A printer's head turns a little more than once and must then stop. It does so by pushing a small swinging dog over against a fixed block. Your piece is what pushes the dog.

Datum: the turning axis, and the flat underside of the turning head, z = 0. There the head offers a band from radius 134 to 154.5, with two threaded M3 inserts at radius 140, 13 degrees either side of -y. Between them a motor hangs down through the band; it is 42.3 wide and reaches out to y = -141.2.

The dog is 6 mm wide with a rounded end. It lies between z = -4.2 and -9.8, and reaches in to radius 148. Apart from it, fixed parts stay outside radius 160.

The drive can push with 6.1 N m, from either side. Ten a year, at room temperature beside a warm motor.

The push is 6.1 / 0.156 = 39 N, at about radius 156. A rounded fin, 6 mm thick and 14 long in the radial direction, takes it from either side. It reaches down to z = -9.6, so it meets nearly the dog's full height, and out to radius 159.

The fin stands on a 3.5 mm arc that spans 34 degrees of the band and takes both screws. That leaves about 0.7 mm over the dog. The arc is cut away round the motor, with 1 mm of air behind it and 2.5 at each side; 10 to 12 mm of its width remains there.

The push acts some 3.4 mm below the arc: 0.13 N m, or about 2 MPa at the fin's root. That is low enough to print the piece on its back with the fin upright, though the load then lies across the layers. PETG, printed solid, stands the motor's warmth.

The part in CadQuery (millimetres):

```python
"""Theta lug."""

import math
import cadquery as cq

M3_HOLE = 3.4
NEMA = 42.3
RING_SCREW_R = 140
WALL_Z = 327
WALL_IN = 134
FLANGE_R = 154.5
MOTOR_AIR, R_MOTOR_AIR = 2.5, 1  # air at each side of the motor; behind it
LUG_R, LUG_T, LUG_SPAN, LUG_SCREWS, LUG_FIN = 156, 3.5, 34, (257, 283), 8
DOG_Z = 317
DOG_R = 3
R_MOTOR_Y = -120


def polar(r, angle):
    return r * math.cos(math.radians(angle)), r * math.sin(math.radians(angle))


def lathe(profile, angle=360):
    """A body of revolution about z from (r, z) points."""
    return cq.Workplane("XZ").polyline(profile).close().revolve(angle, (0, 0, 0), (0, 1, 0))


LUG_HOLES = [polar(RING_SCREW_R, a) for a in LUG_SCREWS]


def r_motor_room():
    """Open toward the turning axis."""
    return (
        cq.Workplane("XY")
        .box(NEMA + 2 * MOTOR_AIR, 2 * NEMA, 4 * NEMA, centered=(True, False, True))
        .translate((0, R_MOTOR_Y - NEMA / 2 - R_MOTOR_AIR, 0))
    )


def make_theta_lug():
    """Lies under the turning head; its fin reaches down to the dog."""
    fin = (
        cq.Workplane("XY")
        .center(0, LUG_FIN / 2 - LUG_R)
        .slot2D(LUG_FIN + 2 * DOG_R, 2 * DOG_R, 90)
        .extrude(DOG_Z + 0.4 - WALL_Z)
    )
    return (
        lathe([(WALL_IN, 0), (FLANGE_R, 0), (FLANGE_R, -LUG_T), (WALL_IN, -LUG_T)], LUG_SPAN)
        .rotate((0, 0, 0), (0, 0, 1), 270 - LUG_SPAN / 2)
        .cut(r_motor_room())
        .union(fin)
        .copyWorkplane(cq.Workplane("XY"))
        .pushPoints(LUG_HOLES)
        .hole(M3_HOLE)
    )


result = make_theta_lug()
```
